This is the lower half of a desktop robot arm's base. It carries the arm and encloses the yaw motor and the control board. Datum: bench z = 0, yaw axis x = y = 0, back at +y.

- Below: a 98 mm square plate, top at z = 4, M3 holes at x, y = ±43.5. A field 92.7 (x) x 77.7 x 1 mm stands on it.
- Above: a 98 mm square housing, underside at z = 85, M3 holes at ±43.5, each with a recess 7.3 across and 1.8 deep for centring.
- Motor hanger: 44 (x) x 92.7 (y) mm, its ends resting at z = 63, top at z = 85. M3 threads in both end faces at x = ±15, z = 81.
- Board: 86 (x) x 76 mm, at z = 7.5.
- Back cover: 91 x 48 x 2.5 mm, centred at z = 33, flush outside, screws at x = ±42.5, z = 15 and 51.
- Rocker switch on the -x side, opening 19.4 x 13 mm.
- Tipping moment 3 N m. Motor and board give off heat.
- One a year.

The part is a box with many openings and a modest load, needed once, so it is printed, in PETG because of the warm motor. It stands on its lower rim, with supports only in the wall openings.

The walls are 2.5 mm. Solid corner posts take the screws from above and below in heat-set inserts. The posts begin 39 mm from the axis in x and y, and the board ends at y = 38, so it passes between them.

On top of each post a tapered spigot, 7 mm across and 1.5 high, enters the housing's recess and centres it. The hanger sits on two ledges 2.5 mm wide. Their undersides slope at 45°, so they print without support, and low cheeks keep the hanger from shifting sideways.

The back window is cut 0.3 mm larger than the cover, which lies on the two rear posts. Six slots, 3 x 30 mm, in each side wall let the heat out.

The model, in CadQuery:

```python
"""Lower base."""

import math

import cadquery as cq

M3_CLEAR = 3.4
INSERT_D, INSERT_L = 4, 5  # M3 heat-set insert
PILOT_29 = 2.3
FIT = 0.3  # in all, where a print is pushed together
PLAY = 0.2  # a side, between the motor plate and its cheeks
BASE_W, BASE_R, WALL = 98, 3, 2.5
LOWER_H = 85  # the seam, above the bench
CORNER_AT, POST_D, POST_R, SPIGOT_D, SPIGOT_H = 43.5, 9, 2, 7, 1.5
FLOOR_T = 4
VENT_W, VENT_H, VENT_Z, VENT_PITCH, VENT_COUNT, VENT_Y = 3, 30, 40, 7, 6, 9
MOUNT_W = 44
MOUNT_DROP = 22
MOUNT_SCREW_X, MOUNT_SCREW_DROP = 15, 4
LEDGE = 2.5  # under the motor plate's ends
COVER_W, COVER_H, COVER_Z, COVER_SCREW_X, COVER_SCREW_Z = 91, 48, 33, 42.5, 18  # the back cover opens the way to the plugs and the fuse
SWITCH_Y, SWITCH_Z = -26, 36  # in the left wall, behind the arm's sweep
ROCKER_CUT = (19.4, 13)
INSIDE_W = BASE_W - 2 * WALL


def grid(x, y):
    return [(i * x, j * y) for i in (-1, 1) for j in (-1, 1)]


CORNERS = grid(CORNER_AT, CORNER_AT)
COVER_SCREWS = [(x, COVER_Z + z) for x, z in grid(COVER_SCREW_X, COVER_SCREW_Z)]
MOUNT_SCREWS = [(x, LOWER_H - MOUNT_SCREW_DROP) for x in (-MOUNT_SCREW_X, MOUNT_SCREW_X)]

# corner posts
posts = (
    cq.Workplane("XY")
    .pushPoints(grid(CORNER_AT + POST_D / 2, CORNER_AT + POST_D / 2))
    .rect(2 * POST_D, 2 * POST_D)
    .extrude(LOWER_H)
    .edges("|Z")
    .fillet(POST_R)
)
inside = cq.Workplane("XY").rect(INSIDE_W, INSIDE_W).extrude(LOWER_H).cut(posts)
base = (
    cq.Workplane("XY", origin=(0, 0, FLOOR_T))
    .rect(BASE_W, BASE_W)
    .extrude(LOWER_H - FLOOR_T)
    .edges("|Z")
    .fillet(BASE_R)
    .cut(inside)
)

# spigots that centre the housing
spigots = (
    cq.Workplane("XY", origin=(0, 0, LOWER_H))
    .pushPoints(CORNERS)
    .circle(SPIGOT_D / 2)
    .extrude(SPIGOT_H, taper=math.degrees(math.atan2(0.3, SPIGOT_H)))
)
top_inserts = (
    cq.Workplane("XY", origin=(0, 0, LOWER_H + SPIGOT_H))
    .pushPoints(CORNERS)
    .circle(INSERT_D / 2)
    .extrude(-(INSERT_L + 2))
)
bottom_inserts = (
    cq.Workplane("XY", origin=(0, 0, FLOOR_T))
    .pushPoints(CORNERS)
    .circle(INSERT_D / 2)
    .extrude(INSERT_L + 2)
)
base = base.union(spigots).cut(top_inserts).cut(bottom_inserts)

# cradles for the motor plate
seat = LOWER_H - MOUNT_DROP
cradle = (
    cq.Workplane("YZ")
    .polyline([
        (INSIDE_W / 2, seat + LEDGE),
        (INSIDE_W / 2 - LEDGE, seat + LEDGE),
        (INSIDE_W / 2 - LEDGE, seat - 1),
        (INSIDE_W / 2, seat - 1 - LEDGE),
    ])
    .close()
    .extrude(MOUNT_W / 2 + LEDGE, both=True)
)
motor_plate = (
    cq.Workplane("XY", origin=(0, 0, seat))
    .rect(MOUNT_W + 2 * PLAY, INSIDE_W)
    .extrude(MOUNT_DROP)
)
mount_holes = (
    cq.Workplane("XZ")
    .pushPoints(MOUNT_SCREWS)
    .circle(M3_CLEAR / 2)
    .extrude(BASE_W / 2, both=True)
)
base = base.union(cradle).union(cradle.mirror("XZ")).cut(motor_plate).cut(mount_holes)

# the cover lies flush, on the two rear posts
cover = (
    cq.Workplane("XZ", origin=(0, BASE_W / 2, 0))
    .center(0, COVER_Z)
    .rect(COVER_W + FIT, COVER_H + FIT)
    .extrude(WALL)
)
cover_holes = (
    cq.Workplane("XZ", origin=(0, BASE_W / 2 - WALL, 0))
    .pushPoints(COVER_SCREWS)
    .circle(PILOT_29 / 2)
    .extrude(POST_D - 1.2)
)
base = base.cut(cover).cut(cover_holes)

# cut-out of a 21 x 15 rocker switch
switch = (
    cq.Workplane("YZ", origin=(-BASE_W / 2, 0, 0))
    .center(SWITCH_Y, SWITCH_Z)
    .rect(*ROCKER_CUT)
    .extrude(WALL)
)
vents = (
    cq.Workplane("YZ")
    .center(VENT_Y, VENT_Z)
    .rarray(VENT_PITCH, 1, VENT_COUNT, 1)
    .slot2D(VENT_H, VENT_W, 90)
    .extrude(BASE_W / 2, both=True)
)
base = base.cut(switch).cut(vents)

result = base
```
